This upright carries the plain-pivot side of a dart turret's tilting head and stops the head at both ends of its travel. The origin is the tilt axis, x to the rear, y up.

- Deck: top at y = -70, 3 mm thick, with a slot 24.2 by 3.2 mm centred on x = 0. A screw bar waits behind the upright at (0, -75.5) for a 2 mm screw. The fixed base begins 16 mm below the deck's top.
- Pivot: a knurled axle, 10 mm across, is pressed in.
- Cross-bar to the opposite upright: M6 bolt at (18, -58).
- Upper stop, 52° up: a tenon on the head lands here. With the head level, its underside is at y = 15, from x = 22 to 29, and 1.7 mm of its flat width lies over this part.
- Lower stop, 67° down: a 10 mm bolt head lands here. With the head level, it is centred at (-49, 12).
- Torque at the stops: 0.93 N m up, 1.03 N m down.
- 50 a year, indoors.

All the interfaces lie in one plane, so a flat profile does the whole job. It is laser-cut from 3 mm plywood, which needs no tooling, and both stops come free with the outline.

The front edge is straight at x = -25. The bolt head circles the axis at 50.4 mm and meets this edge at 67° down, 41 mm below the axis, with about 25 N.

At the rear a heel stands out 4.4 mm from the edge at x = 25. Its top slopes at 52°, so the tenon lands flat on it. The force is about 0.93 / 0.0255 = 36 N, or 3.4 MPa on the 1.7 by 6.3 mm contact.

The tenon at the foot is 24 mm wide and 11.5 mm long. It passes the deck and takes the screw below it. The axle's hole is 9.9 mm, so the knurl grips. The upper corners are rounded to 8 mm, and the rear one is first cut back 10 by 17 mm.

The part in build123d (millimetres):

```python
"""Left cheek."""

from math import cos, radians, sin
from build123d import *

PLY = 3
TIGHT = 0.1
LEAD_IN = 0.4
M6_HOLE = 6.4
M2_HOLE = 2.2
SERVO_BRACKET_T = 5
TILT_H = 70  # tilt axis above the deck
CHEEK_W, CHEEK_CROWN, CHEEK_ROUND = 50, 14, 8
CHEEK_SHOULDER, CHEEK_BEVEL = 15, 17  # the upper rear corner is cut away, from x = 15 and 17 down
TENON_W = 24
TENON_OUT = 8.5
TENON_SCREW = (0, -TILT_H - PLY - SERVO_BRACKET_T / 2)
YOKE_BAR = (18, -58)
AXLE_SEAT = 10
TILT_UP = 52  # until the head plate's left tenon lands on the left cheek's heel
PLATE_Y, FIRE_H = 22, 74
PLATE_T = 7
TAB_H = 16
TAB_Y = -51


def corners(sketch, *points):
    return [sketch.vertices().sort_by_distance((*p, 0))[0] for p in points]


def cheek_outline(shoulder, brow, brow_round, *front):
    """x runs to the rear and y up, from the tilt axis; front lists the corners below the brow."""
    half = CHEEK_W / 2
    shoulder, brow, nape = (shoulder, CHEEK_CROWN), (brow, CHEEK_CROWN), (half, CHEEK_CROWN - CHEEK_BEVEL)
    with BuildSketch() as outline:
        Polygon((-half, -TILT_H), (half, -TILT_H), nape, shoulder, brow, *front, align=None)
        fillet(corners(outline, brow), brow_round)
        fillet(corners(outline, shoulder, nape, *front), CHEEK_ROUND)
        with Locations((0, -TILT_H)):
            Rectangle(TENON_W, PLY + TENON_OUT, align=(Align.CENTER, Align.MAX))
        chamfer(outline.vertices().group_by(Axis.Y)[0], 2 * LEAD_IN)
        with Locations(TENON_SCREW):
            Circle(M2_HOLE / 2, mode=Mode.SUBTRACT)
        with Locations(YOKE_BAR):
            Circle(M6_HOLE / 2, mode=Mode.SUBTRACT)
    return outline.sketch


up, tenon = radians(TILT_UP), FIRE_H + TAB_Y - TAB_H / 2
landing = lambda along: (along * cos(up) + tenon * sin(up), tenon * cos(up) - along * sin(up))  # the tenon's underside, tilted right up
root, tip = landing((CHEEK_W / 2 - tenon * sin(up)) / cos(up)), landing(PLATE_Y + PLATE_T)
with BuildPart() as cheek:
    with BuildSketch() as outline:
        add(cheek_outline(CHEEK_SHOULDER, -CHEEK_W / 2, CHEEK_ROUND))
        Polygon(root, (root[0], tip[1] - PLATE_T), tip, align=None)  # the heel
        fillet(corners(outline, tip), 1)
        Circle((AXLE_SEAT - TIGHT) / 2, mode=Mode.SUBTRACT)
    extrude(amount=PLY)

result = cheek.part
```
